A mast lies against a padded round plate, 410 mm across, in front of a gripping head. The plate is 9.5 mm thick, can be threaded, has a 120 mm hole in its centre that must stay open, and has to come off when its pads are worn. Behind it stands a steel post of 165.1 mm outside and 146 mm inside diameter, on the same axis. This part joins the two. At worst the mast bears with its full 39 kN at the plate's rim. Screwdrivers and keys can only get in from the post's side, since the pads cover the front. Twenty a year are built, for outdoor work.

I weld a flange to the post and screw the padded plate to it from behind. It is a disc of 15.88 mm S355, 290 mm across, cut from plate, drilled and tumbled.

The diameter comes from the load at the rim. The plate reaches 205 mm from the centre and the flange 145 mm, so 39 kN tips it with 39.2 × 0.06 = 2.4 kNm. The far screws, about 0.25 m from that edge, share some 9 kN, which suits M8. A flange hardly wider than the post would about double that moment and leave no room for screws.

Six 9 mm holes stand on a 124 mm radius. That is 41 mm outside the post, enough for the weld, the heads and a key. The 120 mm centre hole matches the plate's and stays inside the post's bore, so the whole end of the post has steel to weld to.

The model, in build123d:

```python
"""Rest head."""

import math
from build123d import *

T16 = 15.88
CLEAR = {3: 3.4, 5: 5.5, 6: 6.6, 8: 9, 10: 11, 12: 13.5, 16: 17.5, 20: 22}
REST_HEAD_D = 290
REST_HEAD_R = 124


def polar(radius, angle, centre=(0, 0)):
    return centre[0] + radius * math.cos(math.radians(angle)), centre[1] + radius * math.sin(math.radians(angle))


def ring_of(radius, count, start=0):
    return [polar(radius, start + 360 * k / count) for k in range(count)]


def plate(face, thickness, *holes):
    """A flat piece on z = 0, with through holes (diameter, centres)."""
    with BuildPart() as piece:
        with BuildSketch():
            add(face)
            for d, centres in holes:
                with Locations(*centres):
                    Circle(d / 2, mode=Mode.SUBTRACT)
        extrude(amount=thickness)
    return piece.part


def disc(d):
    return Face(Wire.make_circle(d / 2))


CENTRE = [(0, 0)]

result = plate(disc(REST_HEAD_D), T16, (120, CENTRE), (CLEAR[8], ring_of(REST_HEAD_R, 6, 30)))
```
